Floor of a service robot's body; it carries frame and electronics.

- Datum: robot's centre, heights from the floor, front at −y.
- Stands on four 14 mm pillars, M6, at (±86, ±68), tops at 152.
- Carries four 20 mm square posts, M5 cores, at (±70, ±50).
- Shell screws 178 high: front 4.2 mm tapping, x ±115, seat y −190; rear M4, x ±95, seat y 190. Shells change width by up to 2 mm.
- Four drop sensors, M3 on 32, near (±172, ±108), look 24° down and 15° outward.
- M4 units: 44 x 162 round (−158, 0); 140 x 70 round (0, −118).
- M3 boards, undersides at 162: 66 x 150 round (160, 0); x −100, −40, 100 by y 126 ± 33.
- M3: skirt at (±165, −82), (±110, 160); receivers at (±35, ±173).
- Cables pass at (±78, 0), (−34, 44), (0, −50).
- 50 N backward, 1,200 up.
- Room: squarish oval, 470 x 420.
- 1,000 yearly.

The push decides the thickness. It brings 50 × 1.045 = 52 N·m to the posts' feet, about 260 N on each. Every post stands 24 mm from its pillar, so if 50 mm of width carries it, 3 mm sheet sees 260 × 24 / 75 = 83 MPa. At 2 mm it would be 187 MPa, too near the yield of a soft steel.

DC01 is laser-cut, bent and zinc plated. The 3 mm also gives six turns of M3 thread, so skirt, receivers and drop sensors screw straight into it. Boards and units get clinched standoffs and nuts.

Four tabs, 24 mm wide, bend up to the shells. The front pair has slots 3 mm longer than wide, lying level: the deck sets the shell's height and leaves its width free. The rear pair holds nuts.

The corner tabs bend up by 66° and not 90°, which aims the sensors 24° down without separate brackets. Reliefs beside them keep the bends from tearing. The sensors' eight M3 holes lie only 5 mm from the bends, which would pull them out of round, so the laser leaves them out: they are drilled and tapped in a jig after bending, and before plating. Cables pass through 26 mm holes with grommets.

CAD program (CadQuery, mm):

```python
"""Deck. Its underside is at z = 0, which lies 152 above the floor."""

import cadquery as cq

CLEAR = {2.9: 3.2, 3: 3.4, 3.5: 3.9, 4: 4.5, 4.2: 4.5, 5: 5.5, 6: 6.6, 8: 8.4}
CLINCH_HOLE = {3: 4.2, 4: 5.4}
LOW_TAB_Y, LOW_TAB_Z, LOW_TABS = 190, 178, {"front": 115, "rear": 95}
SHELL_FLOAT = 3  # the low tabs set the shells' height; slots this much longer than wide let them shrink and grow
SKIRT_TOWERS = [(-165, -82), (165, -82), (-110, 160), (110, 160)]
BATTERY_SOCKET = (-34, 44)
DROP_AT, DROP_YAW, DROP_DIP = (172, 108), 15, 24  # each sees the floor about 460 before or behind the robot's centre, 330 beyond the wheel at that corner; laden, a stop from full speed takes 245, and 290 on a wet floor; it backs at half speed
DROP_TAB = (40, 14)
DROP_REACH = 5
DROP_PITCH = 32
PILLARS = [(x, y) for x in (-86, 86) for y in (-68, 68)]
DECK_Z, DECK = 152, 3
DECK_TOP = DECK_Z + DECK
POST_X = 70
POST_Y = 50
POSTS = [(x, y) for y in (-POST_Y, POST_Y) for x in (-POST_X, POST_X)]
POWER_AT = (0, 126)
POWER_SCREWS = [(x, y) for x in (-100, -40, 100) for y in (-33, 33)]
CONTROL_AT = (160, 0)
CONTROL_PITCH = (66, 150)
NAV_AT = (0, -118)
NAV_PITCH = (140, 70)
DRIVER_AT = (-158, 0)
DRIVER_PITCH = (44, 162)
BEACON_PITCH, BEACON_Y = 70, -177
DECK_WAYS = [(-78, 0), (78, 0), BATTERY_SOCKET, (0, -50)]  # cable holes
WAY_D = 26


def grid(pitch, centre=(0, 0)):
    return [(centre[0] + i * pitch[0] / 2, centre[1] + j * pitch[1] / 2) for i in (-1, 1) for j in (-1, 1)]


def pair(x, y):
    return [(-x, y), (x, y)]


def tab(w, h, r=3):
    """A flat tab with its root along x, ready for holes from its upper face."""
    return (
        cq.Workplane("XY")
        .box(w, h, DECK, centered=(True, False, False))
        .edges("|Z and >Y")
        .fillet(r)
        .faces(">Z")
        .workplane()
    )


def flange(leaf, w, angle, root):
    """Bends a flat tab up on an inside radius of the deck's thickness, and places it at its root, y outward."""
    axis_z = 2 * DECK
    bend = (
        cq.Workplane("XZ")
        .moveTo(0, DECK / 2)
        .rect(w, DECK)
        .revolve(angle, (0, axis_z, 0), (1, axis_z, 0))
    )
    bent = leaf.rotate((0, 0, axis_z), (1, 0, axis_z), angle).union(bend)
    return cq.Workplane(obj=bent.val().moved(root))


POWER_HOLES, CONTROL_HOLES = [(POWER_AT[0] + x, POWER_AT[1] + y) for x, y in POWER_SCREWS], grid(CONTROL_PITCH, CONTROL_AT)
UNIT_SCREWS = grid(NAV_PITCH, NAV_AT) + grid(DRIVER_PITCH, DRIVER_AT)
BEACON_SCREWS = pair(BEACON_PITCH / 2, BEACON_Y + 4) + pair(BEACON_PITCH / 2, -BEACON_Y - 4)
TAB_W = 24


def tab_edge(side, x, root, edge):
    """The corners of a tab's root on the right half of a deck's outline."""
    return [(x - TAB_W / 2, side * edge), (x - TAB_W / 2, side * root), (x + TAB_W / 2, side * root), (x + TAB_W / 2, side * edge)][::-side]


DROP_ROOTS = [
    cq.Location((i * DROP_AT[0], j * DROP_AT[1], 0), (0, 0, 1), 90 - 90 * j - i * j * DROP_YAW)
    for j in (1, -1)
    for i in (1, -1)
]  # y outward; the rear pair first


def drop_edge(root):
    """The corners of a drop sensor's tab in the deck's outline, with a relief on each side."""
    w = DROP_TAB[0] / 2
    corners = [(w + DECK, -DECK), (w, -DECK), (w, 0), (-w, 0), (-w, -DECK), (-w - DECK, -DECK)]
    return [(root * cq.Location((x, y, 0))).toTuple()[0][:2] for x, y in corners]


root, edge = LOW_TAB_Y - 2 * DECK, LOW_TAB_Y - 3 * DECK
half = [
    *tab_edge(-1, LOW_TABS["front"], root, edge),
    (145, -edge),
    *drop_edge(DROP_ROOTS[2]),
    (206, -96),
    (206, 96),
    *drop_edge(DROP_ROOTS[0]),
    (145, edge),
    *tab_edge(1, LOW_TABS["rear"], root, edge),
]
deck = (
    cq.Workplane("XY")
    .polyline(half + [(-x, y) for x, y in half[::-1]])
    .close()
    .extrude(DECK)
    .edges("|Z and (<X or >X)")
    .fillet(8)
    .edges("|Z")
    .filter(lambda e: abs(abs(e.Center().x) - 145) < 0.1)
    .fillet(10)
)

deck = (
    deck.faces(">Z")
    .workplane(origin=(0, 0, 0))
    .pushPoints(PILLARS)
    .hole(CLEAR[6])
    .pushPoints(POSTS)
    .hole(CLEAR[5])
    .pushPoints(SKIRT_TOWERS + BEACON_SCREWS)
    .hole(3)
    .pushPoints(UNIT_SCREWS)
    .hole(CLINCH_HOLE[4])
    .pushPoints(POWER_HOLES + CONTROL_HOLES)
    .hole(CLINCH_HOLE[3])
    .pushPoints(DECK_WAYS)
    .hole(WAY_D)
)

# Four tabs for the body shells: slots with play in front, clinch nuts behind
reach = LOW_TAB_Z - DECK_TOP - DECK
shell_tab = tab(TAB_W, reach + 9, 5)
front_tab = shell_tab.center(0, reach).slot2D(CLEAR[4.2] + SHELL_FLOAT, CLEAR[4.2]).cutThruAll()
rear_tab = shell_tab.pushPoints([(0, reach)]).hole(CLINCH_HOLE[4])
for x, y in pair(LOW_TABS["front"], -root):
    deck = deck.union(flange(front_tab, TAB_W, 90, cq.Location((x, y, 0), (0, 0, 1), 180)))
for x, y in pair(LOW_TABS["rear"], root):
    deck = deck.union(flange(rear_tab, TAB_W, 90, cq.Location((x, y, 0))))

drop_tab = tab(*DROP_TAB).pushPoints(pair(DROP_PITCH / 2, DROP_REACH)).hole(3)  # so near the bend, they are drilled and tapped after bending
for corner in DROP_ROOTS:
    deck = deck.union(flange(drop_tab, DROP_TAB[0], 90 - DROP_DIP, corner))

result = deck
```
